The robot's base is open underneath, where its motor and cables go in. Please close it. The base stands on a flat pedestal, so nothing may reach below its foot.

Take the first axis as datum, with x forward. The foot has a recess 3.5 mm deep, from x = -119.5 to 58.5 and 115 wide, with corners of 12.5. Inside it the opening runs from x = -114 to 54 and is up to 108 wide. Six M3 threads, 5.5 deep, lie in the recess at x = -100, -45 and 46, each at y = ±48.

It carries no load; it keeps fingers and dirt out, indoors. A fitter takes it off for service. We need 500 a year.

The depth of the recess sets the thickness. An M3 button head is 1.65 high, so on 1.5 mm sheet the stack is 3.15 and stays 0.35 inside the foot's plane. With 2 mm sheet the heads would stand 0.15 proud and the robot would rock on them.

With no load, 1.5 mm of DC01 is enough. It is cut by laser, which needs no tool at 500 a year, and zinc plated by 8 µm. The outline is 177 x 114 with corners of 12, which leaves 0.5 all round in the recess and still laps the opening by 3 mm at its widest place. Six plain holes of 3.4 take the screws. There are no bends, since a folded edge would use up the depth.

CAD program (CadQuery, mm):

```python
"""Bottom cover."""

import cadquery as cq

LID_T = 1.5
CLEAR = {2.5: 2.9, 3: 3.4, 4: 4.5, 5: 5.5, 6: 6.6, 8: 9}
BOTTOM_X = (-119, 58)
BOTTOM_W = 114
BOTTOM_R = 12
BOTTOM_SCREWS = [(x, y) for x in (-100, -45, 46) for y in (-48, 48)]

result = (
    cq.Workplane("XY")
    .center(sum(BOTTOM_X) / 2, 0)
    .rect(BOTTOM_X[1] - BOTTOM_X[0], BOTTOM_W)
    .extrude(LID_T)
    .edges("|Z")
    .fillet(BOTTOM_R)
    .faces(">Z")
    .workplane(origin=(0, 0, LID_T))
    .pushPoints(BOTTOM_SCREWS)
    .hole(CLEAR[3])
)
```
